A robot's wrist has two side plates, and a front plate onto which tools latch. Two identical bars, one above and one below the middle, tie these together. Needed: 200 a year, two in each wrist.

Datum: x forward from the wrist axis, y from the middle plane, z up. The bars sit at z = ±15.

- Side plates: inner faces at y = ±23, each with one M3 screw per bar at x = 34.
- Front plate: rear face at x = 38. Two locating pins per bar at y = ±10, whose M3 studs reach 7 mm behind that face.
- Rear wall: one M3 screw per bar, coming from behind through a boss that bears on the bar at x = 30, and ending at x = 35; at y = 4.8 for the lower bar and y = −4.8 for the upper.
- Room: x from 30 to 38, and 10 to 21 mm above or below the middle, clear of the latch and a connector.
- A stalled wrist pulls a bar forward with 50 N, shared by its two pins.

One small block has to take screws from four directions, so I mill it from 6061 aluminium and drill and tap it in a jig. It measures 8 x 46 x 6 mm, the 46 mm being the distance between the side plates.

The 8 mm lies along the pull and takes in the full 7 mm of the pins' studs. At a pin's hole, 25 N acting 13 mm from the bar's end gives 325 N mm. The section left there is 3 mm wide and 8 mm deep, so the stress is about 10 MPa.

The end threads are 6 mm deep. With the drill's point they end 8.6 mm in, about 3 mm short of the pins' holes. The rear wall's hole sits off centre at y = 4.8. Turning the bar over about x moves it to −4.8, so a single part serves above and below.

The model, in FreeCAD:

```python
"""Wrist bar, drawn about its own middle, which lies at x = 34, y = 0, z = -15 for the lower bar; the upper one is turned over about x."""

import FreeCAD as App
import Part
from FreeCAD import Vector

EAR_IN = 23
WRIST_BAR = (8, 6)
PEG_Y = 10
BACK_SCREW_Y = 4.8


def tapped(point, normal, d, depth):
    """Blind tapped hole into the face at this point: the thread, then the rest of the tap drill with its point."""
    core = {3: 2.5, 4: 3.3, 5: 4.2}[d] / 2
    end = depth + 0.6 * d
    inward = normal * -1
    thread = Part.makeCylinder(d / 2, depth, point, inward)
    drill = Part.makeCylinder(core, end - depth, point + inward * depth, inward)
    tip = Part.makeCone(core, 0, 0.6 * core, point + inward * end, inward)
    return thread.multiFuse([drill, tip]).removeSplitter()


BAR_TAP = 6

bar = Part.makeBox(WRIST_BAR[0], 2 * EAR_IN, WRIST_BAR[1],
                   Vector(-WRIST_BAR[0] / 2, -EAR_IN, -WRIST_BAR[1] / 2))
for s in (1, -1):
    bar = bar.cut(tapped(Vector(0, s * EAR_IN, 0), Vector(0, s, 0), 3, BAR_TAP))
for y in (PEG_Y, -PEG_Y, BACK_SCREW_Y):
    bar = bar.cut(Part.makeCylinder(3 / 2, WRIST_BAR[0], Vector(-WRIST_BAR[0] / 2, y, 0), Vector(1, 0, 0)))

result = bar
Part.show(result)
```
